A classroom robot draws its whole supply, 2 A with short peaks of 3.5 A, from one end of a row of AA cells. This piece takes it from the last plus nub to the circuit board above.

Requirements, measured from the cell's axis:
- The nub is 5.1 mm across and presses with about 6 N against the piece, which has a plastic wall behind it.
- A slot 11 mm wide holds the piece. Its top is 7.3 mm up, where it is 0.44 mm thick; 5.5 mm lower it is 0.55 mm. Lips cover 1.35 mm of each side.
- Above the slot come a 2 mm deck with an 8.4 mm opening, a 1.6 mm spacer, also open, and the 1.6 mm board. The board has a slot 4.2 by 1.0 mm for soldering; its rear edge lies 0.03 mm behind the face of the plastic wall.
- The controller is fitted later. Its power jack comes down to 0.2 mm above the board, and begins 0.95 mm in front of that wall's face.
- The piece goes in from below, after the board is fitted. Hooks pass 6.2 mm below the axis.
- Cells are changed often. 500 a year.

Contact and lead can be one piece here, which saves a wire and a joint. It is cut by laser from 0.5 mm DC01 steel, embossed, and nickel plated for contact and soldering.

The plate is 11 by 13 mm. From its top edge a tab 3 mm wide rises 6.2 mm. Deck, spacer and board add up to 5.2 mm, so 1 mm stands above the board for the solder. The full fillet belongs behind the tab and at its ends: the jack begins 0.45 mm in front of the tab, and would stand on any solder there that is higher than 0.2 mm. In the board's slot the tab has 0.47 mm of play in front but only 0.03 mm behind, less than board and moulding vary, so it can catch under the board. The board's designer is therefore asked to move the slot 0.2 mm back, which leaves the tab 0.27 mm in front and 0.23 mm behind. The tab itself stays in the plate's plane, since a step forward would bring it nearer to the jack. A 1.2 mm hole near the tab's end lies mostly within the board's thickness, where solder can run through it and lock the tab.

A central button, 0.8 mm high and 3.85 mm across its flat, meets the nub. Two barbs, 0.2 mm proud, bite under the slot's lips. Their steep ends face down, so that they hold the plate against being pulled back out and spare the soldered joint.

CAD program (CadQuery, mm):

```python
"""Plus contact."""

import cadquery as cq

SIDES = (-1, 1)  # right, left
AXLE_Z = 19.5
MOTOR_H = 10
DECK_Z = AXLE_Z + MOTOR_H / 2
DECK_T = 2
CELL_Z = 15.2
CONTACT_T, CONTACT_W = 0.5, 11
CONTACT_H = 13
CONTACT_TOP = DECK_Z - DECK_T - CELL_Z  # above the cell's axis
TANG_W, TANG_L, TANG_H, TANG_DEPTH = 1.2, 2, 0.2, 5.5  # a barb at each side makes the plate 0.15 thicker than its slot, and bites into the lip
BUTTON_H, BUTTON_TOP_R, BUTTON_R = 0.8, 1.8, 3.4
TAB_W = 3
TAB_H = 6.2


def contact_blank():
    """A contact plate in the flat: x across the cells, y up, the origin level with their axes."""
    plate = (
        cq.Workplane("XY")
        .center(0, CONTACT_TOP - CONTACT_H / 2)
        .rect(CONTACT_W, CONTACT_H)
        .extrude(CONTACT_T)
        .edges("|Z")
        .edges(">Y")
        .fillet(0.8)
    )
    tab = (
        cq.Workplane("XY")
        .moveTo(0, CONTACT_TOP)
        .slot2D(2 * TAB_H, TAB_W, 90)
        .moveTo(0, CONTACT_TOP + TAB_H - TAB_W / 2)
        .circle(0.6)
        .extrude(CONTACT_T)
    )
    return plate.union(tab)


def button(z):
    """The embossed button, as it stands on a face at z."""
    return (
        cq.Workplane("XZ")
        .polyline([(0, z), (BUTTON_R + 0.25 * z, z), (BUTTON_TOP_R + 0.25 * z, z + BUTTON_H), (0, z + BUTTON_H)])
        .close()
        .revolve(360, (0, 0), (0, 1))
    )


def barb(side, z):
    """A barb at one side of the plate, which slopes the way that it is pressed in."""
    foot = CONTACT_TOP - TANG_DEPTH
    return (
        cq.Workplane("YZ", origin=(side * CONTACT_W / 2, 0, 0))
        .polyline([(foot, z), (foot + TANG_H / 2, z + TANG_H), (foot + TANG_L / 3, z + TANG_H), (foot + TANG_L, z)])
        .close()
        .extrude(-side * TANG_W)
    )


result = contact_blank().union(button(CONTACT_T))
for side in SIDES:
    result = result.union(barb(side, CONTACT_T))

result = result.cut(button(0))
for side in SIDES:
    result = result.cut(barb(side, 0))
```
